Pulling this key out must leave the mower dead; pushing it in closes a reed switch under a silicone mat. Measure z up from the mat's top, on the blade's axis.

The key passes a socket that runs from z 8.9 to its seat at z 16.9 and is 5.8 × 14.2 mm at its narrowest, the long side across the mower. Near the mat, two silicone lips take the blade's narrow sides. They stand 13.5 mm apart at z 1 and 13.75 at z 4.

The grip stands in a notch of the stop button: 10.1 mm free to each side of the axis, 5.4 behind, open in front. There the button ends 2.2 mm ahead of the axis, and the panel lies at z 15. The button's top is at z 25.9 and moves down 3 mm without taking the key along.

A bought rod magnet, 3 × 10 mm, must lie across the mower within 1 mm of the mat. Fingers pull the key out, in rain and sun. Yearly need: 50,000.

The magnet sets the shape: it has to reach the mat, so the key is a grip with a long blade. I mould both in PC as one piece.

The blade is 5.6 × 14 mm, which leaves 0.1 mm a side in the socket, and ends 0.5 mm above the mat. A slot, open at the tip, takes the magnet, which is glued in. The slot runs on up into the grip and leaves 2.5 mm of roof.

Glue alone is not enough: if it lets go, the magnet can stay on the mat when the key is pulled, and the mower stays live. So after gluing, the two long edges of the slot's mouth are staked hot, 0.5 mm in under the rod. That leaves a mouth of 2.1 mm, which a 3 mm rod can't pass. It is one more step for each key, and a short one, because heat weakens the magnet. In a slot of one length the magnet could also slide up to 4.8 mm from the mat. Above z 3.6 the slot is therefore only 9 mm long, and a ledge at each end stops the magnet 0.6 mm from the mat.

Without its lip, the grip is 9.6 × 19 mm, and it is 5.5 mm high. It rests on the socket's seat, clears the notch by about 0.6 mm, and ends at z 22.4. The pressed button's top is at z 22.9, so a flat palm finishes the stroke 0.5 mm above the key. A grip 8.5 mm high would also end below the button, but only while the button is up: it would hold the palm 2.5 mm short of the full 3 mm. The slot ends at z 19.9, under its roof.

Fingers can't get a sure hold of a plain grip: the notch hides its back and all but the front 2.6 mm or so of its sides, and what stands free is smooth. So it has a lip along the top of its front, 19 mm wide, 2 mm thick and 4 mm out. That leaves 5.4 mm above the panel for a fingertip. The lip is open from below, and the grip narrows by 1° from there to its seat, so the mould parts at the lip's underside and needs no slide. A fingertip pulls about 7 mm ahead of the axis, and the socket is only 8 mm long, so the key could cock in it. The pull has to be tested with key and socket dry.

The blade narrows to 13.7 mm near its tip, so the lips squeeze it by no more than 0.07 mm a side. That hold is light and has to be tested with the mower upside down.

The part in build123d (millimetres):

```python
"""Safety key."""

import math
from functools import cache
from build123d import *

CUT = Mode.SUBTRACT


def oblong(x0, x1, y0, y1, r=0):
    return [(x0, y0, r), (x1, y0, r), (x1, y1, r), (x0, y1, r)]


DRAFT = 1
STOP_TOP, STOP_TRAVEL = 255, 3
SAFETY_KEY, SAFETY_SEAT = oblong(247.4, 257, -9.5, 9.5, 1.5), 246  # it stands in a notch of the stop cap
SAFETY_X, SAFETY_BLADE, SAFETY_MAGNET = 252.2, (5.6, 14), (3, 10)
PAD_Z, PCB, MAT = 226, 1.6, 1.5
MAT_Z = PAD_Z + PCB + MAT


def bends(corners, inset=0, z=0, slope=0):
    """For each rounded corner (x, y, radius), drawn in by inset, on the plane z + slope * x: where its arc starts, the corner, where the arc ends, and half its angle."""
    flat = [Vector(x, y) for x, y, _ in corners]
    hand = math.copysign(1, sum(p.cross(q).Z for p, q in zip(flat, flat[1:] + flat[:1])))
    points, radii, found = [], [], []
    for k, p in enumerate(flat):
        a, b = (p - flat[k - 1]).normalized(), (flat[(k + 1) % len(flat)] - p).normalized()
        q = p + Vector(-a.Y - b.Y, a.X + b.X) * (hand * inset / (1 + a.dot(b)))
        points.append(Vector(q.X, q.Y, z + slope * q.X))
        radii.append(corners[k][2] and max(corners[k][2] - inset * math.copysign(1, a.cross(b).Z * hand), 0.5))
    for k, (p, r) in enumerate(zip(points, radii)):
        a, b = (p - points[k - 1]).normalized(), (points[(k + 1) % len(points)] - p).normalized()
        half = math.radians(a.get_angle(b)) / 2
        found.append((p - a * r * math.tan(half), p, p + b * r * math.tan(half), half))
    return found


def outline(corners, inset=0, z=0, slope=0):
    """The closed wire through those corners."""
    found, edges = bends(corners, inset, z, slope), []
    for k, (start, corner, end, _) in enumerate(found):
        edges.append(Edge.make_line(found[k - 1][2], start))
        if corners[k][2]:
            edges.append(Edge.make_tangent_arc(start, corner - start, end))
    return Wire(edges)


def blend(*wires):
    """The solid that runs straight from each outline to the next."""
    return Solid.make_loft(wires, ruled=True)


def taper(corners, z0, z1, inset=0, draft=DRAFT):
    """An outline at z0, drafted so that it narrows toward z1."""
    if not draft:
        return Solid.extrude(Face(outline(corners, inset, z0)), (0, 0, z1 - z0))
    return blend(outline(corners, inset, z0), outline(corners, inset + abs(z1 - z0) * math.tan(math.radians(draft)), z1))


def safety_blade(play=0):
    thick, wide = SAFETY_BLADE
    return oblong(SAFETY_X - thick / 2 - play, SAFETY_X + thick / 2 + play, -wide / 2 - play, wide / 2 + play, 1)


@cache
def make_safety_key():
    """Its magnet closes a reed switch through the mat. Drawn in the mower's coordinates: the mat's top is at z = 229.1, the blade's axis at x = 252.2, y = 0, and x runs to the rear."""
    (d, long), tip = SAFETY_MAGNET, MAT_Z + 0.5
    top, ledge = STOP_TOP - STOP_TRAVEL - 0.5, MAT_Z + 0.6 + d  # the grip ends below the pressed stop button
    (x0, y0, r), _, (x1, y1, _), _ = SAFETY_KEY
    lip = oblong(x0 - 4, x1, y0, y1, r)
    slot = lambda half: oblong(SAFETY_X - d / 2, SAFETY_X + d / 2, -half, half)
    with BuildPart() as key:
        # The mould parts at the underside of the lip that fingers pull by
        add(taper(SAFETY_KEY, top - 2, SAFETY_SEAT))
        add(blend(outline(lip, 0, top - 2), outline(lip, 0.03, top - 0.5), outline(lip, 0.5, top)))
        add(blend(outline(safety_blade(), 0, SAFETY_SEAT), outline(safety_blade(), 0.16, tip + 0.5), outline(safety_blade(), 0.45, tip)))
        # The slot is shorter above the magnet, which leaves a ledge at each end; the long edges of its mouth are staked in under the magnet
        add([taper(slot(long / 2), tip - 1, ledge, -0.08, 0.55), taper(slot(long / 2 - 0.5), ledge - 1, top - 2.5, 0, 0.55)], mode=CUT)
    return key.part


result = make_safety_key()
```
